A robot charges by backing onto two spring contacts. Its own two contact strips need an insulating seat on the outside of the base cover.

- Cover wall: 4 mm thick, a cone of 290 mm radius at the seat's centre, leaning in 3.5 degrees toward the top. The datum is the wall's outer face at that centre.
- Strips: brass, 90 × 14 × 3.04 mm, level, centred 13 mm above and 13 mm below the datum. Their faces must stand about 1 mm proud.
- Each strip is bolted through its middle. A brass spacer, 8 mm outside and 10 mm long, passes seat and wall to a 12 mm washer on the inside; the clamping force must run through metal only.
- Electrical: 42 V, 3 A.
- The dock pushes straight on the strips. Indoor use, 200 a year.

The back must follow a cone while the front stays flat, and only 200 are needed, so I print it in PETG, which also insulates. The block is 100 × 52 mm and 7.5 mm thick at its middle. Its hollow back thickens the ends by about 4 mm, since 50²/(2 × 290) = 4.3.

Each strip lies in a pocket with 0.3 mm of play all round. The pocket is 2.1 mm deep, so the 3.04 mm strip stands 0.94 mm proud. Between the pockets 11.4 mm of plastic keeps the poles apart.

The pocket floor sets the clamping. It is 5.4 mm above the wall; with the 4 mm wall that makes 9.4 mm, 0.6 less than the spacer. At the washer's rim the wall's curve takes 6²/(2 × 286) = 0.06 mm of that, which leaves 0.54 mm. With only 0.1 mm under the spacer's length, 0.04 mm would be left, and that is too little: printed floor and formed wall can each be 0.2 mm too thick. The screws would then squeeze plastic, which creeps when warm and loosens the contact. With 0.6 mm, even at the worst, 0.4 mm too thick, 0.14 mm is left, and the screws tighten on metal. Where floor and wall come out 0.4 mm too thin, strips and block have 0.94 mm of play. So once the screws are tight, the strips are pressed home and a bead of neutral-cure silicone goes round each washer, against the wall, to stop any rattle. The spacers pass through 8.4 mm holes.

The part in build123d (millimetres):

```python
"""Dock block. On the base cover's rear wall; z = 0 touches the wall. At each strip a brass spacer passes block and wall, to keep the screw's clamping force off the plastic; the dock's push does rest on it."""

import math
from build123d import *

WALL = 4  # body and base covers
BASE_RIM_Z, BASE_TOP_Z = 26, 194
BASE_PROFILE = [(296, BASE_RIM_Z, 0), (287, 172, 20), (270, BASE_TOP_Z, 20)]
HEAVY_SHEET = 3.04
DOCK_PLAY = 0.6  # block and wall are this much thinner than the spacer is long, so that the screws never clamp plastic
DOCK_Z, DOCK_BLOCK, DOCK_STRIP, DOCK_PITCH = 130, (100, 52, 7.5), (90, 14), 26
DOCK_SPACER = (8, 4.3, 10)
DOCK_SEAT = DOCK_SPACER[2] - WALL - DOCK_PLAY
ABOVE = (Align.CENTER, Align.CENTER, Align.MIN)
sin, cos, tan = (lambda degrees, f=f: f(math.radians(degrees)) for f in (math.sin, math.cos, math.tan))


def polar(radius, angle):
    return radius * cos(angle), radius * sin(angle)


def base_radius(z):
    """Of the base cover's straight wall."""
    (r0, z0, _), (r1, z1, _) = BASE_PROFILE[:2]
    return r0 + (r1 - r0) * (z - z0) / (z1 - z0)


def base_form(inset=0, foot=0):
    """The base cover's shape, solid, down to the height foot."""
    right = [(base_radius(-30), -30), *(p[:2] for p in BASE_PROFILE[1:])]
    with BuildPart() as form:
        with BuildSketch(Plane.XZ) as section:
            Polygon(*right, *((-r, z) for r, z in reversed(right)), align=None)
            for _, z, radius in BASE_PROFILE[1:]:
                fillet(section.vertices().filter_by_position(Axis.Y, z - 0.01, z + 0.01), radius)
            if inset:
                offset(amount=-inset)
            with Locations((0, foot)):
                Rectangle(2 * base_radius(foot), 2 * BASE_TOP_Z, align=Align.MIN, mode=Mode.INTERSECT)
        revolve(axis=Axis.Z)
    return form.part


def on_base(angle, z):
    return Plane((*polar(base_radius(z), angle), z), (*polar(1, angle + 90), 0), (*polar(1, angle), base_radius(0) - base_radius(1)))


with BuildPart() as insulator:
    with BuildSketch(Plane.XY.offset(-6)):
        RectangleRounded(*DOCK_BLOCK[:2], 5)
    extrude(amount=6 + DOCK_BLOCK[2])
    add(on_base(90, DOCK_Z).location.inverse() * base_form(), mode=Mode.SUBTRACT)
    with Locations((0, 0, DOCK_SEAT)):
        with GridLocations(0, DOCK_PITCH, 1, 2):
            Box(*(s + 0.6 for s in DOCK_STRIP), HEAVY_SHEET, align=ABOVE, mode=Mode.SUBTRACT)
            Hole(DOCK_SPACER[0] / 2 + 0.2)

result = insulator.part
```
